A battery toy is switched on and off by a thumb-operated slide on its sheet-metal deck. Design the piece that the thumb pushes. We need 50,000 a year.

Heights are from the top of the deck, lengths from the middle of its slot.
- The deck is 0.4 mm thick, with a slot 3.3 mm wide and 8.1 mm long. The slot's ends stop the travel, which is 4 mm.
- An insulating board lies 1.9 to 2.9 mm below, with a slot of 3.4 x 8.4 mm.
- Two eyelets hold the board. Their heads, 4.5 mm across and 0.3 mm high, stand on the deck in line with the slot, 8.8 mm ahead of its middle and 8.8 mm behind.
- Under the board the piece carries a bronze wiper, 0.4 mm thick, whose upper face is 4.3 mm down. The wiper has a 2.15 mm square hole, must not turn, and is fitted from below.
- Moving it takes about 5 N, and a thumb will push harder at the stops.
- The slot stays covered.
- A cover's flange stands 18 mm ahead of the slot's middle.

The piece needs a broad grip above the deck and a narrow stem through it, so I mould both in one in ABS. The knob is 11 x 30 mm and 6.5 mm high, with a 1.5 mm cross ridge for the thumb. At the front stop its end is 17 mm from the slot's middle, 1 mm short of the flange, and it always covers the slot.

It is hollow, with 1.2 mm walls, so that it cools evenly. The stem is 3 x 4 mm where it passes the deck, which leaves 4.1 mm of travel in the slot. The thumb's force at a stop would bend the roof round the stem's root, so a lengthwise rib, 1.2 mm thick, ties stem, roof and end walls together, with 0.4 mm fillets at the root. The rib ends 1.2 mm above the deck, so it passes over the eyelets' heads, and at either stop the end walls stay 0.7 mm clear of them.

Below a shoulder, a 2 mm square peg passes through the wiper's hole, keeps it from turning and is melted into a 3.4 mm head.

The part in CadQuery (millimetres):

```python
"""Slider."""

import math
import cadquery as cq

DECK = 7.5
BASE_T = 0.4
FIBRE = 1
KNOB_W, KNOB_L, KNOB_H, KNOB_WALL, KNOB_RIDGE = 11, 30, 6.5, 1.2, 1.5
STEM_W, STEM_L, STEM_PEG = 3, 4, 2
BOARD_GAP = 1.5
BOARD_Z = DECK - BASE_T - BOARD_GAP - FIBRE
WIPER_T = 0.4
WIPER_BEND = 0.8
WIPER_ARM = 5.5
WIPER_RAMP = 1.7
WIPER_RISE = 5
WIPER_SLOPE = 30
DETENT_SINK = 0.2


def wiper_crest():
    """For the wiper's sprung fingers, which press up against the board and click into windows in it: how far ahead of its root, and how high above it, a finger's crest lies; and how far from the crest its ramp meets the edge of its window."""
    rise, slope, outer = math.radians(WIPER_RISE), math.radians(WIPER_SLOPE), WIPER_BEND + WIPER_T
    return (WIPER_ARM * math.cos(rise) + WIPER_RAMP * math.cos(slope) + (WIPER_BEND + outer) * math.sin(slope),
            WIPER_ARM * math.sin(rise) + WIPER_RAMP * math.sin(slope) + (WIPER_BEND + outer) * (1 - math.cos(slope)),
            outer * math.sin(slope) + (DETENT_SINK - outer * (1 - math.cos(slope))) / math.tan(slope))


WIPER_LIFT = wiper_crest()[1]
WIPER_Z = BOARD_Z + DETENT_SINK - WIPER_LIFT - WIPER_T
fitted = True

shoulder, head, head_h = WIPER_Z + WIPER_T - DECK, 3.4, 0.6
ceiling = KNOB_H - KNOB_WALL


def rounded(width, length, radius):
    return cq.Sketch().rect(width, length).vertices().fillet(radius)


def inner_corner(edge):
    """Whether an edge runs around the ceiling of the knob, or up a corner between the rib and the stem or the end walls."""
    center = edge.Center()
    return abs(center.z - ceiling) < 0.01 or (
        abs(abs(center.x) - KNOB_WALL / 2) < 0.1 and abs(edge.tangentAt(0.5).z) > 0.9)


slider = (
    cq.Workplane("XY")
    .placeSketch(rounded(KNOB_W, KNOB_L, 1.5))
    .extrude(KNOB_H, taper=2)
    .faces(">Z").edges().fillet(0.8)
)
ridge = (
    cq.Workplane("XY", origin=(0, 0, KNOB_H))
    .placeSketch(rounded(KNOB_W - 2.4, 4, 1))
    .extrude(KNOB_RIDGE, taper=15)
)
slider = (
    slider.union(ridge)
    .edges(cq.selectors.BoxSelector((-KNOB_W / 2 + 1.1, -2.1, KNOB_H - 0.01), (KNOB_W / 2 - 1.1, 2.1, KNOB_H + 0.01)))
    .fillet(0.2)
)
cavity = (
    cq.Workplane("XY")
    .placeSketch(rounded(KNOB_W - 2 * KNOB_WALL, KNOB_L - 2 * KNOB_WALL, 0.6))
    .extrude(ceiling, taper=2)
)
down = cq.Workplane("XY", origin=(0, 0, ceiling)).workplane(invert=True)
stem = down.rect(STEM_W + 0.1, STEM_L + 0.1).extrude(ceiling - shoulder, taper=0.55)
# a rib, which takes the thumb's force at the stops
rib = down.rect(KNOB_WALL, KNOB_L - KNOB_WALL).extrude(KNOB_H - 2 * KNOB_WALL, taper=0.55)
slider = slider.cut(cavity).union(stem).union(rib).edges().filter(inner_corner).fillet(0.4)

peg_h = WIPER_T + (0 if fitted else math.pi * head**2 / 4 * head_h / STEM_PEG**2)
slider = slider.union(cq.Workplane("XY", origin=(0, 0, shoulder)).rect(STEM_PEG, STEM_PEG).extrude(-peg_h))
if fitted:
    # heat staked under the wiper
    slider = slider.union(cq.Workplane("XY", origin=(0, 0, shoulder - WIPER_T)).circle(head / 2).extrude(-head_h))

result = slider
```
